An aluminium terminal box is held on the end of a motor's fixed, hollow steel shaft by this one part, through which the motor's leads also enter the box. Measured from the shaft's end, the box has a 20.5 mm hole and a machined seat 36 mm across at 7 mm outward, while inward the shaft is tapped M20 x 1.5 and is free to 13 mm, where the collar of an insulating sleeve may lie; the sleeve itself, 13.8 mm outside, runs out through the part's middle. It has to clamp with about 5,000 N, reached at 20 N m, against a rubber gasket and the knocks of a conveyor outdoors, and 1,500 a year are required.

Clamping the box and passing the leads through the same hole calls for a hollow screw. It is turned from 24 mm hexagon brass bar, so the head needs no milling, and brass won't rust fast in the steel thread.

The shank is 19 mm long: 7 mm through the box's floor and 12 mm into the shaft, which stops it 1 mm short of the sleeve's collar. The 14 mm bore takes the 13.8 mm sleeve.

Under the head the thread is relieved to 17.7 mm over 3 mm, so the head can seat flat. This is the weakest section: 5,000 N / 92 mm² = 54 MPa in tension, which the brass carries.

The head is 6 mm high and 27.7 mm across its corners. In the 36 mm seat that leaves about 4 mm all round for a socket.

The model, in CadQuery:

```python
"""Box nipple. Clamps the box to the hollow shaft. Origin under the head, 7 mm outward of the shaft's end; z points outward."""

import math
import cadquery as cq

box_spigot_length = 4
box_floor = 11
nipple_d = 20
nipple_bore = 14
nipple_flats = 24
nipple_head = 6
nipple_grip = 12
nipple_relief_d = 17.7
nipple_relief = 3


def tan(degrees):
    return math.tan(math.radians(degrees))


def half_section(*corners):
    """Half the section of a round piece, through corners (r, z)."""
    return cq.Workplane("XZ").polyline(corners).close()


nipple_length = box_floor - box_spigot_length + nipple_grip


def hexagon(flats, height):
    """A hexagon on z = 0 with its corners turned off at the top."""
    corner, drop = 0.58 * flats, 0.08 * flats * tan(30)
    turned = half_section(
        (0, 0), (corner, 0), (corner, height - drop), (flats / 2 - 0.1, height), (0, height)
    ).revolve(360, (0, 0, 0), (0, 1, 0))
    return (
        cq.Workplane("XY")
        .polygon(6, flats / math.cos(math.radians(30)))
        .extrude(height)
        .intersect(turned)
    )


tip, relief, thread, bore = -nipple_length, nipple_relief_d / 2, nipple_d / 2, nipple_bore / 2

shank = half_section(
    (0, 0),
    (relief, 0),
    (relief, -nipple_relief),
    (thread, -nipple_relief),
    (thread, tip + 1),
    (thread - 1, tip),
    (0, tip),
).revolve(360, (0, 0, 0), (0, 1, 0))

passage = half_section(
    (0, tip),
    (bore, tip),
    (bore, nipple_head - 0.5),
    (bore + 0.5, nipple_head),
    (0, nipple_head),
).revolve(360, (0, 0, 0), (0, 1, 0))

result = hexagon(nipple_flats, nipple_head).union(shank).cut(passage)
```
